- Encloses the lower third of a motor that hangs out under a quadcopter's arm, and lets its heat escape.
- Datum: rotor axis in the seam plane; x outward, z up. The pod floor above is flat at z = -13.
- Motor: 20 x 15 mm, centred at x = -15.4, terminals down to z = -24.5. It sheds 7.5 W in hover.
- Pod floor: three 1.2 pegs, 1 long, at (16.2, 0) and (-14.6, ±13.5), and a boss for a 2 x 6 tapping screw at (12, 0).
- A 2 x 8 screw at (-29.5, 0) passes up into the pod's top cover and should clamp this part too.
- Screws at (9, ±8) hold a propeller guard and must come out with this part in place. Their heads are 3.8 across.
- Load: its own weight and knocks from grass or stones. Dry weather, up to 35 °C.
- 400,000 a year.

Heat decides this part: 7.5 W in a closed cup would cook the motor. I open three slanted slots in each side and three more, 3 mm wide, in the floor. Two slides form the side slots; the floor slots draw with the mould. Painted ABS, 1.2 thick, is enough for the light load.

In plan the cup is an egg, radius 15.2 at the rotor and 10.5 behind the motor, and it tapers down to z = -27. That leaves 1.3 between the terminals and the inside of the floor.

Three small ears slip over the pegs and place the cup, so two screws hold it. Both heads sit in wells. The well behind the motor is open on its outer side, where its wall would run out to nothing. Two more wells go right through, so that the guard's screws can be reached from below. These two and the front screw's well also break out through the sloping side, below z = -14.9, where their outer walls would thin to a knife edge. So they are opened outward too, 3.8 wide: the front one up to its floor at z = -14.2, the guard's two up through the rim.

The model, in CadQuery:

```python
"""Motor cup."""

import math
import cadquery as cq

WALL = 1.2
CLEAR = 2.2
WELL = 4.4
POD_FLOOR = -13
CUP_Z = -27
NECK_SCREW, CUP_SCREW, GUARD_SCREWS = (-29.5, 0), (12, 0), [(9, 8), (9, -8)]
CUP_RIM, CUP_BASE = ((-23, 10.5), (0, 15.2)), ((-18.5, 9.5), (-1.5, 9.5))
CUP_SLOTS, CUP_FLOOR_SLOTS = (-17, -10.5, -4), (-18, -10.5, -3)
CUP_EARS, CUP_EAR_D, CUP_EAR_THICK, CUP_PEG = [(16.2, 0), (-14.6, 13.5), (-14.6, -13.5)], 3.6, 1, 1.2


def tan(degrees):
    return math.tan(math.radians(degrees))


def level(z):
    return cq.Workplane("XY", origin=(0, 0, z))


def pins(points, z0, z1, d):
    return level(z0).pushPoints(points).circle(d / 2).extrude(z1 - z0)


def posts(points, root, tip, d, draft=0.6):
    """Bosses or core pins along z, d across at the tip and wider toward the root."""
    height = tip - root
    return level(root).pushPoints(points).circle(d / 2 + height * tan(draft)).extrude(height, taper=draft)


def rib(a, b, root, tip, thick=0.9, draft=0.6):
    """A drafted wall from a to b."""
    dx, dy = b[0] - a[0], b[1] - a[1]
    height = tip - root
    foot = thick / 2 + height * tan(draft)
    across = cq.Plane(origin=(*a, root), xDir=(-dy, dx, 0), normal=(dx, dy, 0))
    return (
        cq.Workplane(across)
        .polyline([(-foot, 0), (foot, 0), (thick / 2, height), (-thick / 2, height)])
        .close()
        .extrude(math.hypot(dx, dy))
    )


def egg(ends, inset=0.0, z=0.0):
    """Two arcs (x, radius) and their tangents."""
    (x0, r0), (x1, r1) = [(x, r - inset) for x, r in ends]
    cos = (r0 - r1) / (x1 - x0)
    sin = math.sqrt(1 - cos * cos)
    return (
        level(z)
        .moveTo(x0 + r0 * cos, r0 * sin)
        .threePointArc((x0 - r0, 0), (x0 + r0 * cos, -r0 * sin))
        .lineTo(x1 + r1 * cos, -r1 * sin)
        .threePointArc((x1 + r1, 0), (x1 + r1 * cos, r1 * sin))
        .close()
        .val()
    )


def cup_body(inset):
    base = [(x, r + inset * (R - r) / (POD_FLOOR - CUP_Z)) for (x, r), (_, R) in zip(CUP_BASE, CUP_RIM)]
    body = cq.Solid.makeLoft([egg(base, inset, CUP_Z + inset), egg(CUP_RIM, inset, POD_FLOOR)], True)
    return cq.Workplane(obj=body).faces("<Z").edges().fillet(2 - inset)


screws = [NECK_SCREW, CUP_SCREW]
seat = POD_FLOOR - WALL

room = cup_body(WALL).cut(posts(screws + GUARD_SCREWS, CUP_Z, POD_FLOOR, WELL + 1.9))

cup = (
    cup_body(0)
    .union(pins(CUP_EARS, POD_FLOOR - CUP_EAR_THICK, POD_FLOOR, CUP_EAR_D))
    .cut(room)
)

# the screws' wells, and the holes through their floors
cup = (
    cup.cut(posts(screws, CUP_Z - 1, seat, WELL))
    .cut(pins(screws, seat - 1, seat + 4, CLEAR))
    .cut(posts(GUARD_SCREWS, CUP_Z - 1, POD_FLOOR + 1, WELL))
)

# slots through both side walls, and through the floor
for x in CUP_SLOTS:
    outline = [(x + dx, z) for dx, z in ((0, -22.5), (2.6, -22.5), (0.4, -15), (-2.2, -15))]
    cup = cup.cut(cq.Workplane("XZ").polyline(outline).close().extrude(18, both=True))
cup = cup.cut(
    level(CUP_Z - 1)
    .pushPoints([(x, 0) for x in CUP_FLOOR_SLOTS])
    .slot2D(8 + 3, 3, 90)
    .extrude(WALL + 1.5)
)

# opens the well, whose wall would run out to nothing
cup = cup.cut(rib((CUP_RIM[0][0] - CUP_RIM[0][1], 0), NECK_SCREW, CUP_Z, POD_FLOOR - WALL - 0.5, WELL - 0.6))

# opens the other three, the guard's through the rim
for at, top in zip([CUP_SCREW, *GUARD_SCREWS], (POD_FLOOR - WALL, POD_FLOOR + 1, POD_FLOOR + 1)):
    cup = cup.cut(rib(at, (1.4 * at[0], 1.4 * at[1]), CUP_Z, top, WELL - 0.6))

cup = cup.cut(pins(CUP_EARS, POD_FLOOR - CUP_EAR_THICK - 0.2, POD_FLOOR, CUP_PEG + 0.3))

result = cup
```
